Inside a robot's elbow, a pivot's taper bearings lie right behind a gear reducer, and this part keeps the reducer's grease and the bearings' grease apart. From the floor of the recess that centres the reducer, the bearings' bore is 54.96 mm; the reducer's end face stands 0.5 mm above the floor, the pivot's head, 38 mm across, lies 2 mm below it, and the bearing starts 5.5 mm below. Once the reducer is on, nobody can reach the place; there is no pressure to speak of, and 300 a year are needed.

With 0.5 mm free above and 2 mm below, neither a flanged lid nor a screw fits. The cap is a plain cup, pressed in until it is flush with the recess's floor.

Its outside is 55.04 mm, 0.08 mm over the bore, and that interference both holds and seals it. The lid is only 1.5 mm thick, so it stays 0.5 mm clear of the pivot's head. A skirt 1.8 mm thick runs down beside the head and gives the press fit its length: the cap is 5 mm high overall and ends 0.5 mm short of the bearing. A 0.5 mm chamfer on the skirt's end helps it to start straight.

It is turned from 6061-T6 bar and left bare, since it lies in grease, and paint would spoil both the fit and the small clearances.

The model, in CadQuery:

```python
"""Stub cap. z = 0 is the lid's outer face, flush with the recess's floor, and +z runs down into the bore."""

import cadquery as cq

PRESS = 0.04
MAIN_PIVOT_OUTSIDE = 55
CAP_HEIGHT, CAP_SKIRT = 5, 1.8
CAP_FLOOR = 1.5  # inside the skirt; this cap is pressed flush with the floor of the recess that centres the reducer

r = (MAIN_PIVOT_OUTSIDE + PRESS) / 2

# without a rim, as here, the cap is a plain cup
result = (
    cq.Workplane("XY")
    .circle(r)
    .extrude(CAP_HEIGHT)
    .faces(">Z")
    .edges()
    .chamfer(0.5)
    .faces(">Z")
    .workplane(origin=(0, 0, CAP_HEIGHT))
    .circle(r - CAP_SKIRT)
    .cutBlind(CAP_FLOOR - CAP_HEIGHT)
)
```
